This part closes the top of a drone's centre frame. Datum: frame centre, x to the nose.

- Six arms, at 30° and every 60° on, lie in clamps at radii 80 and 125 mm. Each clamp offers M4 threads 15 mm either side of the arm's centreline.
- Arms must come out with this part fitted: 7 mm screw heads on the centreline and 25.6 mm either side must pass.
- M4 leg screws pass at x ±67, y ±81.3 and ±119.3.
- M3 posts for boards stand at (±32, ±52), (±40, -84) and (±40, -114).
- Hands must reach everything below within 50 mm of the centre.
- It drops through an eight-sided opening with corners (±152, ±51.5) and (±53.9, ±142), past 14 mm bosses at (±51, ±142) and (±152, ±44).

Each arm brings 96 N m, shared with a similar surface 50 mm below. We need 60 a year.

The arm's moment becomes a push in the plane of the part: 96 N m / 50 mm = 1.9 kN. A flat sheet takes that well, so this is 2 mm 6061-T6, laser-cut.

The weakest strip is the row of holes over an inner clamp. Of 60 mm width, two 4.5 mm and three 7.6 mm holes leave 28 mm, and 1.9 kN over 56 mm² is 34 MPa. That leaves ample margin.

The 7.6 mm holes let the 7 mm screw heads through, so an arm can be freed from above. The central hatch is 108 mm across. It could hardly be larger: the nearest board posts leave a 5 mm web.

The outline keeps 1 mm inside the opening, and notches of 8.5 mm radius clear the bosses by 1.5 mm. The posts are clinched into 4.2 mm seats, which are opened in a jig after cutting because their fit matters more than that of the screw holes.

The model, in FreeCAD:

```python
"""Top plate. Its underside is z = 0, 25 mm above the arms' axes."""

import math
import FreeCAD as App
import Part
from FreeCAD import Vector

ARMS = (30, 90, 150, 210, 270, 330)  # bearings of the arms from the nose
ARM_Z = 520
M4_CLEAR = 4.5
PLATE_T, PLATE_GAP = 2, 50
FLOOR_Z = ARM_Z - PLATE_GAP / 2
BELLY_Z = FLOOR_Z - PLATE_T
CLAMP_R = (80, 125)
CLAMP_BOLT, CLAMP_SCREW = 25.6, 15
KEY_HOLE = 7.6  # over each clamp screw and locating screw, so that an arm comes out with the top plate on
HATCH_D = 108
STANDOFF_D = 4.2  # clinch standoff M3
DECK_HOLES = [(sx * 32, sy * 52) for sx in (1, -1) for sy in (1, -1)]
TRIGGER_Y = -99
TRIGGER_HOLES = [(sx * 40, sy * 15) for sx in (1, -1) for sy in (1, -1)]
BODY_NOSE, BODY_SIDE = (160, 55), (57, 150)  # corners of the octagon
BODY_CORNER = 12
RIM_W = 8
BOSS_D = 14
BODY_SCREWS = [(sx * 51, sy * 142) for sx in (1, -1) for sy in (1, -1)] + [(sx * 152, sy * 44) for sx in (1, -1) for sy in (1, -1)]  # centres of the bosses
LEG_X = 67
LEG_SPLAY = 24
SKID_Y = 314
FOOT_D = 26  # the legs' lines start at half this height above the ground
SKID_Z = FOOT_D / 2
SOCKET_SCREW = 19


def polar(r, degrees, across=0):
    a = math.radians(degrees)
    return r * math.cos(a) - across * math.sin(a), r * math.sin(a) + across * math.cos(a)


def leg_y(z):
    return SKID_Y - (z - SKID_Z) * math.tan(math.radians(LEG_SPLAY))


LOCATORS = [polar(r, a) for a in ARMS for r in CLAMP_R]
CLAMP_BOLTS, PLATE_SCREWS = ([polar(r, a, s * across) for a in ARMS for r in CLAMP_R for s in (1, -1)] for across in (CLAMP_BOLT, CLAMP_SCREW))
SOCKET_SCREWS = [(sx * LEG_X, sy * (leg_y(BELLY_Z) + s * SOCKET_SCREW)) for sy in (1, -1) for sx in (1, -1) for s in (1, -1)]


def octagon(inset, height):
    """The body's plan, set in from its skin, as a slab."""
    quarter = [BODY_NOSE, BODY_SIDE]
    half = quarter + [(-x, y) for x, y in quarter[::-1]]
    points = [Vector(x, y, 0) for x, y in half + [(-x, -y) for x, y in half]]
    plan = Part.Face(Part.makePolygon(points + points[:1]))
    if inset:
        plan = plan.makeOffset2D(-inset)
    slab = plan.extrude(Vector(0, 0, height))
    corners = [e for e in slab.Edges if e.BoundBox.ZLength > height / 2]
    return slab.makeFillet(max(BODY_CORNER - inset, 3), corners)


def drills(radius, places):
    """Cylinders through the plate, their seams turned away from its centre."""
    return [
        Part.makeCylinder(radius, PLATE_T + 2, Vector(x, y, -1)).rotated(
            Vector(x, y, 0), Vector(0, 0, 1), math.degrees(math.atan2(y, x)))
        for x, y in places
    ]


holes = drills(M4_CLEAR / 2, PLATE_SCREWS + SOCKET_SCREWS)
holes += drills(BOSS_D / 2 + 1.5, BODY_SCREWS)
holes += drills(HATCH_D / 2, [(0, 0)])
holes += drills(KEY_HOLE / 2, CLAMP_BOLTS + LOCATORS)
holes += drills(STANDOFF_D / 2, DECK_HOLES + [(x, y + TRIGGER_Y) for x, y in TRIGGER_HOLES])

plate = octagon(RIM_W + 1, PLATE_T).cut(holes)

result = plate
Part.show(result)
```
